Along each side of an outdoor cabinet's roof the sheet turns up, and this part keeps rain out of that edge and off the roof bolts' joint. Where a second section of the cabinet stands alongside, the same part covers its upturned edge too. Take distances from the cabinet's centre plane and heights from the underside of the roof sheet, which is 3 mm thick and 1,930 mm long. The upturned edge stands between 454 and 457 mm and is 24.4 mm high; a 2 mm felt strip lies on it. Sponge tape, 2 mm thick when squeezed, seals the part to the flat roof. M8 bolts pass at 420 mm, 210 and 620 mm to each side of mid-length. M16 lifting bolts pass at 405 mm, 856 mm to each side, and rings 63 mm across must turn there. Nothing may reach beyond 480 mm. Yearly need: 600.

The shape is a hood with a flat toe, which a press brake folds from one strip with three bends. I use 1.9 mm mild steel, powder-coated, 1,930 mm long to match the roof.

The outer lip stands at 470 mm and hangs from 28 mm down to 4 mm. It overlaps the upturned edge by 20 mm, so wind-driven water has to climb that far. It also drips clear of the wall below. Its inner face is at 468.1 mm, 11 mm beyond this roof's edge. The edge of a second section takes 3 mm of that, which leaves 8 mm for any gap between the sections. The felt takes up the small gap under the top.

The inner wall comes down at 442 mm. A lifting ring reaches 405 + 31.5 = 436.5 mm, so it turns with 5.5 mm to spare. From there the toe runs in to 382 mm, wide enough for the tape and for sealing washers round both sizes of bolt. The holes are 10 and 18 mm.

The part in build123d (millimetres):

```python
"""Roof cap. Covers the upturned side of the roof, and that of a neighbouring section. Its toe lies on sponge tape."""

from itertools import pairwise
from build123d import *

LEAF = 0.76
THIN = 1.52
STRIP = 1.9
SHEET = 3.04
PLATE = 4.76
BAR = 6.35
BEND_R = {LEAF: 1.6, THIN: 1.6, STRIP: 2, SHEET: 3.2, PLATE: 5, BAR: 8}
PANEL_HOLE = 10
DEPTH = 1778
OVERHANG = 76
CAP_X, CAP_W, CAP_TOP, CAP_EDGE = 470, 28, 28, 4
CAP_TOE_X = 382
ROOF_BOLT_X, ROOF_BOLT_YS = 420, (-620, -210, 210, 620)  # from the middle of the depth
EYE_BOLT_HOLE = 18
EYE_BOLT_X, EYE_BOLT_Y = 405, 33  # a ring 63 across turns 5 clear of the roof cap
EYE_BOLTS = [(x, y) for x in (-EYE_BOLT_X, EYE_BOLT_X) for y in (EYE_BOLT_Y, DEPTH - EYE_BOLT_Y)]
TAPE_FITTED = 2
TOE_TOP = SHEET + TAPE_FITTED + STRIP


def shifted(points, by):
    return [(u + by[0], v + by[1]) for u, v in points]


def at_y(y):
    return Plane.XZ.offset(-y)


def at_z(z):
    return Plane.XY.offset(z)


def folded(plane, points, t, radii=None):
    """Section of a folded sheet. The points follow one face; the metal lies to their left."""
    face = [Vector(p) for p in points]
    ways = [(b - a).normalized() for a, b in pairwise(face)]
    lefts = [Vector(-w.Y, w.X) for w in ways]
    back = [p + (m + n) * (t / (1 + m.dot(n))) for p, m, n in zip(face, lefts[:1] + lefts, lefts + lefts[-1:])]
    bends = list(zip(radii or [BEND_R[t]] * len(ways), (a.cross(b).Z > 0 for a, b in pairwise(ways))))
    with BuildSketch(plane) as sketch:
        with BuildLine():
            FilletPolyline(face, radius=[r + t if outer else r for r, outer in bends])
            FilletPolyline(back, radius=[r if outer else r + t for r, outer in bends])
            Line(face[0], back[0])
            Line(face[-1], back[-1])
        make_face()
    return sketch.sketch


def discs(plane, d, points=((0, 0),)):
    with BuildSketch(plane) as sketch:
        with Locations(*points):
            Circle(d / 2)
    return sketch.sketch


def cut(sketch, depth=20):
    extrude(sketch, depth, both=True, mode=Mode.SUBTRACT)


def holes(plane, d, points=((0, 0),), depth=20):
    cut(discs(plane, d, points), depth)


def toe_holes(small, large):
    holes(at_z(0), small, [(ROOF_BOLT_X, y) for y in ROOF_BOLT_YS])
    holes(at_z(0), large, shifted(EYE_BOLTS[2:], (0, -DEPTH / 2)))


points = [(CAP_X, CAP_EDGE), (CAP_X, CAP_TOP), (CAP_X - CAP_W, CAP_TOP), (CAP_X - CAP_W, TOE_TOP), (CAP_TOE_X, TOE_TOP)]
with BuildPart() as part:
    extrude(folded(at_y(0), points, STRIP), DEPTH / 2 + OVERHANG, both=True)
    toe_holes(PANEL_HOLE, EYE_BOLT_HOLE)

result = part.part
```
